A robot's front castor rides on a sprung vertical shaft, so that the driving wheels keep their grip on uneven mats. The shaft runs in a flanged ball bushing. Needed is the piece that holds this bushing up on four pillars.

All positions are from the shaft's axis.

- Bushing: body 28 diameter, passing down through the part. Its flange, 37 square, rests on top and takes four M4 screws on a 38 circle, at 45 degrees to the sides. The screws reach 6 below the flange.
- Pillars: four, M5, on a 66 square, 8 across flats, screwed from above.
- A coil spring, 34 outside and 28.8 inside, surrounds the bushing and presses on the underside with up to 44 N.
- In a hard stop the bushing is pushed upward with 150 N.
- 4,000 a year.

All neighbours meet this part on two parallel faces, so it is a flat plate, cut by laser from aluminium 5052-H32.

The bushing's screws set the thickness. At 6 mm an M4 thread has one and a half diameters of grip, and the screws end flush below. Bending would allow less: in a hard stop the bushing's 150 N and the spring's 44 N push upward together, 194 N over 66 mm gives 3.2 N m, and the section through the middle hole, 51.7 x 6 mm, sees 10.3 MPa.

The middle hole is 28.3 mm, just under the spring's 28.8 inside diameter, so the whole coil lands on metal. The M4 threads begin at a radius of 17 mm, where the spring ends.

The outline is 80 mm square. Its 7 mm corner radii run round the pillar screws, which pass 5.5 mm holes.

The part in build123d (millimetres):

```python
"""Castor plate. It carries the strut's bushing, and the spring bears on its underside."""

from math import cos, radians, sin
from build123d import *

STRUT_PLATE = 80
STRUT_T = 6
STRUT_PITCH = 66
BUSHING_D = 28
BUSHING_PCD = 38


def polar(radius, angle, centre=(0, 0)):
    return centre[0] + radius * cos(radians(angle)), centre[1] + radius * sin(radians(angle))


BUSHING_SCREWS = [polar(BUSHING_PCD / 2, 45 + 90 * k) for k in range(4)]

with BuildPart() as part:
    with BuildSketch():
        RectangleRounded(STRUT_PLATE, STRUT_PLATE, (STRUT_PLATE - STRUT_PITCH) / 2)
    extrude(amount=STRUT_T)
    Hole(BUSHING_D / 2 + 0.15)
    with Locations(BUSHING_SCREWS):
        Hole(2)
    with GridLocations(STRUT_PITCH, STRUT_PITCH, 2, 2):
        Hole(2.75)

result = part.part
```
